Job: the bottom disc of a vertical winch drum. It carries the drum and brings the drive's torque in. Number needed: four a year.

Datum: the drum's axis and the disc's underside.

- It rests on a ring of 284 mm outside diameter, with eight M12 bolts on a 240 mm circle, the first 22.5 degrees from the x axis.
- Two 16 mm dowels stand 14 mm up through the underside at x = ±120. Their distance scatters by ±0.13 mm.
- The drum's wall, 934 mm outside and 4 mm thick, is welded on top.
- A slip ring of 90 mm diameter passes through the middle. Two M6 screws at x = ±75 drive it.
- An earth lug needs an M6 thread 200 mm from the axis.
- The rope's turns reach 972 mm in diameter and must not slip off below.
- The rope pulls with up to 13 kN at 480 mm radius and 711 mm height.

The high pull tips the drum, and that sets the thickness. 13 kN × 0.711 m = 9.2 kN m enters through the 284 mm ring and leaves at the wall. The handbook coefficient for such a plate is 2.95, so a 16 mm disc sees 2.95 × 9.2 kN m / (465 × 16² mm³) = 228 MPa. That suits S355 plate, cut by laser.

The rim is 1,030 mm across and stands 29 mm past the rope. The middle hole of 94 mm clears the slip ring.

The torque of 6.25 kN m is carried by friction: 8 × 60 kN × 0.15 × 0.12 m = 8.6 kN m. The 60 kN take bolts of class 10.9; class 8.8 gives about 43 kN each, and with 6.2 kN m falls just short. The dowels are a reserve. One enters a reamed hole of 16.03 mm, the other a radial slot of 18 × 16.1 mm, which is milled, since a laser doesn't hold 0.1 mm in 16 mm plate. The slot still bears torque but leaves the dowels' distance free by 1 mm either way. Four 20 mm holes lie on an 870 mm circle.

The model, in CadQuery:

```python
"""Drum floor. One dowel locates it in a reamed hole, the other clocks it in a slot."""

import math
import cadquery as cq

CLEAR = {3: 3.4, 4: 4.5, 5: 5.5, 6: 6.6, 8: 9, 10: 11, 12: 13.5, 16: 17.5, 20: 22, 24: 26}  # screw clearance holes


def ring(circle, count, first=0):
    """Points on a bolt circle."""
    return [(circle / 2 * math.cos(a := math.radians(first + 360 * k / count)), circle / 2 * math.sin(a)) for k in range(count)]


DRUM_FLOOR_T = 16
DOWEL_D = 16
SLEW_INNER = 240
SLEW_BOLTS = 8
DRUM_D = 950
DRUM_DISC_D = 1030
DRUM_EARTH = (0, -200)
SLIP_DRIVE = 150

CENTRE = [(0, 0)]
SLEW_INNER_HOLES = ring(SLEW_INNER, SLEW_BOLTS, 22.5)
DOWELS = ring(SLEW_INNER, 2)
DOWEL_HOLE = DOWEL_D + 0.03
DOWEL_SLOT_L, DOWEL_SLOT_W = DOWEL_D + 2, DOWEL_D + 0.1  # radial slots, which bear the torque and leave the dowels' distance free

result = (
    cq.Workplane("XY")
    .circle(DRUM_DISC_D / 2)
    .extrude(DRUM_FLOOR_T)
    .faces(">Z")
    .workplane(origin=(0, 0, 0))
    .pushPoints(CENTRE)
    .hole(94)
    .pushPoints(SLEW_INNER_HOLES)
    .hole(CLEAR[12])
    .pushPoints(ring(SLIP_DRIVE, 2))
    .hole(CLEAR[6])
    .pushPoints([DRUM_EARTH])
    .hole(6)
    .pushPoints(ring(DRUM_D - 80, 4))
    .hole(20)
    .pushPoints(DOWELS[:1])
    .hole(DOWEL_HOLE)
    .pushPoints(DOWELS[1:])
    .slot2D(DOWEL_SLOT_L, DOWEL_SLOT_W)
    .cutThruAll()
)
```
